- Holds the upper end of a robot's lift screw, its motor plate and two bumpers.
- Datum: screw axis, z 0 at the bumpers' seat, y to the rear.
- Column: slot 80 wide, entered from behind. The wall's rear face is at y 46, with M6 threads at x ±50, z 7 and 25, and 5 mm dowels at x ±50, z 16, 8 proud.
- Bearing pair: 32 across, z 14.5 to 32.5, clamped by a ring with four M3 on a 41 circle at 45°.
- Motor plate: 8 thick, on z 32; M5 at x ±32, y 21 and -22; rear edge at y 32. Pushing it forward tensions the belts.
- Bumpers hang at x ±24, y 34, on M5 studs 8 long.
- A carriage of radius 65 about y 112 passes behind. The nut, 36 across, can rise to z 1.2.
- Runaway: bumpers push up 8.9 kN, the screw pulls down at least 2.5 kN.
- 400 a year.

Bearings, motor plate and wall must stay true to each other, so all three seats are on one block of 6061-T6, milled in one set-up.

The body is 78 mm wide and passes the slot. Its 10 mm ears lie on the wall's rear face, and its back is hollowed to clear the carriage by 1.5 mm.

The height of 32 mm adds up from the bore. The bearing seat is 17.5 mm deep, which leaves the pair 0.5 mm proud, so the ring clamps the bearings and not the bracket. Under it, 9.5 mm of shoulder carry the thrust. Below that, a recess 38 mm across and 5 mm deep takes the nut when the bumpers give.

A runaway leaves at most 8.9 - 2.5 = 6.4 kN on the ears. Four M6 hold about 4 kN by friction, so each ear also has a dowel hole: 6,400 / (2 x 5 x 8) = 80 MPa.

A lug on top, 6 mm thick, has an M4 thread for a bolt that pushes the motor plate forward.

The part in build123d (millimetres):

```python
"""Drive bracket. z 0 is the bumpers' seat; y 0 is the carriage's axis, so the screw's axis lies at y -112."""

import math
from build123d import *

UP = (0, 0, 1)
DOWN = (0, 0, -1)
FRONT = (0, -1, 0)
BACK = (0, 1, 0)
SIDES = (-1, 1)
CUT = Mode.SUBTRACT
PITCH = {2: 0.4, 2.5: 0.45, 3: 0.5, 4: 0.7, 5: 0.8, 6: 1, 8: 1.25, 10: 1.5}
CLEAR = {2: 2.4, 2.5: 2.9, 3: 3.4, 4: 4.5, 5: 5.5, 6: 6.6, 8: 9, 10: 11}
SLIP = 0.04
LEAD_IN = 0.5


def both(points):
    """Points and their mirror images across x = 0."""
    return [(side * x, *rest) for side in SIDES for x, *rest in points]


def grid(us, vs):
    return [(u, v) for u in us for v in vs]


def shifted(points, by):
    return [(u + by[0], v + by[1]) for u, v in points]


def ring(diameter, count, start=0, at=(0, 0)):
    turns = [math.radians(start + 360 * k / count) for k in range(count)]
    return [(at[0] + diameter / 2 * math.cos(t), at[1] + diameter / 2 * math.sin(t)) for t in turns]


SEAT_Y = -66
BRACKET_RELIEF_R = 6.5
DOWEL_D = 5
DOWEL_FREE = DOWEL_D + SLIP / 2
SCREW_Y = -112
BEARING_D = 32
BEARING_W = 9
BEARING_SHOULDER = 27
BEARING_PROUD = 0.5
NUT_D = 36
NUT_RELIEF = 5
BRACKET_X, BRACKET_FRONT, EAR_X, EAR_T, EAR_HOLE_X = 39, -142, 59, 10, 50
DRIVE_BRACKET_Z = (605, 637)
DRIVE_EAR_HOLES = both(grid([EAR_HOLE_X], [7, 25]))
DRIVE_EAR_DOWELS = both([(EAR_HOLE_X, 16)])
BUMPERS = both([(24, -78)])
RETAINER_HOLES = ring(41, 4, 45)
LIFT_PLATE_BACK = -80
LIFT_PLATE_SCREWS = both(grid([32], [-91, -134]))
ADJUSTER_LUG_Y, ADJUSTER_Z = (LIFT_PLATE_BACK + 6, SEAT_Y - 2), 5


def outline(corners):
    """A polygon through (u, v) or (u, v, radius)."""
    with BuildSketch() as sketch:
        with BuildLine():
            Polyline(*[c[:2] for c in corners], close=True)
        make_face()
        for u, v, radius in (c for c in corners if len(c) == 3 and c[2]):
            fillet(sketch.vertices().sort_by_distance((u, v, 0))[0], radius)
    return sketch.sketch if sketch.face().normal_at().Z > 0 else Sketch([-sketch.face()])


def symmetric(corners):
    """An outline from its right half."""
    return outline([*corners, *[(-u, *rest) for u, *rest in reversed(corners)]])


def rect(us, vs, radius=0):
    return outline([(us[0], vs[0], radius), (us[1], vs[0], radius), (us[1], vs[1], radius), (us[0], vs[1], radius)])


def span(half):
    return (-half, half)


def on(axis, level, points):
    """Points (u, v) on the plane square to an axis: (y, z) for x, (x, z) for y, (x, y) for z."""
    return [{"x": (level, u, v), "y": (u, level, v), "z": (u, v, level)}[axis] for u, v in points]


def prism(sketch, axis, start, end, mode=Mode.ADD, draft=0):
    """Extrudes a sketch along an axis; with draft it narrows toward the end."""
    plane = {"x": Plane.YZ.offset(start), "y": Plane.XZ.offset(-start), "z": Plane.XY.offset(start)}[axis]
    way = Vector(on(axis, end - start, [(0, 0)])[0]).normalized()
    profile = plane * sketch
    body = extrude(profile, abs(end - start), dir=way, mode=Mode.PRIVATE if draft else mode)
    if draft:
        walls = [face for face in body.faces() if abs(face.normal_at().dot(way)) < 0.5]
        add(body.solid().draft(walls, Plane(plane.origin, z_dir=way), draft), mode=mode)


def drill(points, way, diameter, depth):
    with Locations(*[Plane(point, z_dir=way) for point in points]):
        Cylinder(diameter / 2, depth, align=(Align.CENTER, Align.CENTER, Align.MIN), mode=CUT)


def tap(points, way, size, depth):
    """Blind threads, with the core drilled three pitches deeper."""
    drill(points, way, size, depth)
    drill(points, way, size - PITCH[size], depth + 3 * PITCH[size])


def seat(point, way, diameter, depth):
    """A bore that fits, with its lead-in."""
    drill([point], way, diameter, depth)
    with Locations(Plane(point, z_dir=way)):
        Cone(diameter / 2 + LEAD_IN, diameter / 2, LEAD_IN, align=(Align.CENTER, Align.CENTER, Align.MIN), mode=CUT)


def reliefs(x, y, radius):
    """Let the cutter run out of the corners, so that a face at y is flat from x outward."""
    with BuildSketch() as sketch, Locations(*both([(x + radius, y - radius)])):
        SlotCenterToCenter(2 * radius, 2 * radius)
    return sketch.sketch


def bracket_plan():
    """Reaches into the column's slot; its ears lie on the wall's rear face, clear of the carriage."""
    back = SEAT_Y + EAR_T
    with BuildSketch() as sketch:
        add(symmetric([(BRACKET_X, BRACKET_FRONT, 5), (BRACKET_X, SEAT_Y), (EAR_X, SEAT_Y), (EAR_X, back, 2), (BRACKET_X - 3, back, 4), (16, SEAT_Y - 2, 10)]))
        add(reliefs(BRACKET_X, SEAT_Y, BRACKET_RELIEF_R), mode=CUT)
    return sketch.sketch


height = DRIVE_BRACKET_Z[1] - DRIVE_BRACKET_Z[0]
with BuildPart() as part:
    prism(bracket_plan(), "z", 0, height)
    prism(rect(span(10), ADJUSTER_LUG_Y, 2), "z", height, height + 2 * ADJUSTER_Z)  # the adjuster's head pushes the motor plate off this lug
    drill([(0, ADJUSTER_LUG_Y[1], height + ADJUSTER_Z)], FRONT, 4, ADJUSTER_LUG_Y[1] - ADJUSTER_LUG_Y[0])
    seat((0, SCREW_Y, height), DOWN, BEARING_D, 2 * BEARING_W - BEARING_PROUD)
    drill([(0, SCREW_Y, height)], DOWN, BEARING_SHOULDER, height)
    drill(on("y", SEAT_Y, DRIVE_EAR_HOLES), BACK, CLEAR[6], EAR_T)
    drill(on("y", SEAT_Y, DRIVE_EAR_DOWELS), BACK, DOWEL_FREE, EAR_T)
    tap(on("z", height, shifted(RETAINER_HOLES, (0, SCREW_Y))), DOWN, 3, 8)
    tap(on("z", height, LIFT_PLATE_SCREWS), DOWN, 5, 12)
    tap(on("z", 0, BUMPERS), UP, 5, 10)
    drill([(0, SCREW_Y, 0)], UP, NUT_D + 2, NUT_RELIEF)  # takes the ball nut while the bumpers give

result = part.part
```
